We need the socket on a crawler's nose into which the camera head plugs by hand. Datum: the axis at the part's rear face, z forward, y up.

- Behind: a plate with a 39.9 mm pilot, 1 mm high. M4 screws at (±21, ±19) pass through it into threads 6.5 mm further back.
- Head: a greased spigot reaching from z 15.5 back to z 1.5, 41 mm f7 across for its first 4.5 mm and 40 mm f7 beyond. Its 56 mm collar seats at z 15.5. A keyway 4.2 mm wide runs underneath, its floor at y -16.
- Latch: a bought M8 x 1 plunger, thread 15 mm long, whose 5 mm pin reaches 19 mm below its seat and must enter the spigot 3 mm deep from above at z 7.5.

The floor is at y -35. A nose landing pushes up with 300 N at z 136. Sewer water; 60 a year.

The landing load is the hard part: 300 N × 128 mm to the middle of the socket is 38 N m. Two lands carry it, one at each end of the spigot. I bore 41 mm for the front 10 mm and 40 mm behind, both to H8 as anodised, and both in one set-up so that they share an axis. The spigot's two diameters then enter together over the last 4 mm and do not drag the whole way.

The block is milled from 6061 plate, 15.5 mm thick, and anodised. Its top flat lies 36 mm up, so the plunger's pin reaches 3 mm into the spigot. From below, a press hole takes a 4 mm pin that stands 4 mm into the bore and turns the head upright by its keyway.

The four screw heads are sunk 4.5 mm, because the head's collar sits over them. The rear bore also takes the plate's pilot. The underside, 32.5 mm down, stays 2.5 mm off the floor.

CAD program (FreeCAD, mm):

```python
"""Head adapter."""

import FreeCAD as App
import Part
from FreeCAD import Vector

TYRE_D = 70
AXIS_Z = TYRE_D / 2  # axles, tail and head lie at one height
WHEELBASE = 150
CLEAR = {2: 2.4, 2.5: 2.9, 3: 3.4, 4: 4.5}
COUNTERBORE = {2.5: 5, 3: 6.5, 4: 8}
LEAD_IN, EDGE = 0.5, 0.3  # chamfers
PRESS = 0.02
BODY_L = 218
BODY_W = 70
BODY_LOW = 2.5
MID_X = WHEELBASE / 2
BODY_FRONT = MID_X + BODY_L / 2
END_SCREWS = [(y, z) for y in (-21, 21) for z in (-19, 19)]  # across and up from the axis
DOWEL_D = 4
NECK_D = 78
PLATE_T, ADAPTER_L, NOSE_FLAT = 6.5, 15.5, 36
SPIGOT_D = 40
ROOT_D = 41
ROOT_BORE_L = 10
ADAPTER_SINK = 4.5
KEY_X, KEY_PIN_L = 202, 16  # an ISO 2338 pin that stands up into the bore, just behind its mouth
ADAPTER_X = BODY_FRONT + PLATE_T
LATCH_X = 198
LATCH_M = 8


def sink_hole(d, depth, start, direction):
    """A flat-bottomed hole from a start point along a direction."""
    return Part.makeCylinder(d / 2, depth, start, direction)


def flatted(d, top, bottom, width=None):
    """A circle with flats above and below, and at the sides if a width is given."""
    width = width or 2 * d
    disc = Part.Face(Part.Wire([Part.makeCircle(d / 2)]))
    flats = Part.makePlane(width, top + bottom, Vector(-width / 2, -bottom, 0))
    return disc.common(flats).Faces[0]


adapter = flatted(NECK_D, NOSE_FLAT, AXIS_Z - BODY_LOW, BODY_W).extrude(Vector(0, 0, ADAPTER_L))

step_z = ADAPTER_L - ROOT_BORE_L
bore_profile = Part.makePolygon([
    Vector(0, 0, 0),
    Vector(SPIGOT_D / 2, 0, 0),
    Vector(SPIGOT_D / 2, 0, step_z - EDGE),
    Vector(SPIGOT_D / 2 + EDGE, 0, step_z),
    Vector(ROOT_D / 2, 0, step_z),
    Vector(ROOT_D / 2, 0, ADAPTER_L - LEAD_IN),
    Vector(ROOT_D / 2 + LEAD_IN, 0, ADAPTER_L),
    Vector(0, 0, ADAPTER_L),
    Vector(0, 0, 0),
])
bore = Part.Face(bore_profile).revolve(Vector(0, 0, 0), Vector(0, 0, 1), 360)
adapter = adapter.cut(bore)

for x, y in END_SCREWS:
    adapter = adapter.cut(Part.makeCylinder(CLEAR[4] / 2, ADAPTER_L, Vector(x, y, 0)))
    adapter = adapter.cut(
        Part.makeCylinder(COUNTERBORE[4] / 2, ADAPTER_SINK, Vector(x, y, ADAPTER_L - ADAPTER_SINK))
    )

adapter = adapter.cut(
    sink_hole(LATCH_M, NOSE_FLAT, Vector(0, NOSE_FLAT, LATCH_X - ADAPTER_X), Vector(0, -1, 0))
)
adapter = adapter.cut(  # for the key pin
    sink_hole(DOWEL_D - PRESS, KEY_PIN_L, Vector(0, BODY_LOW - AXIS_Z, KEY_X - ADAPTER_X), Vector(0, 1, 0))
)

result = adapter.removeSplitter()
Part.show(result)
```
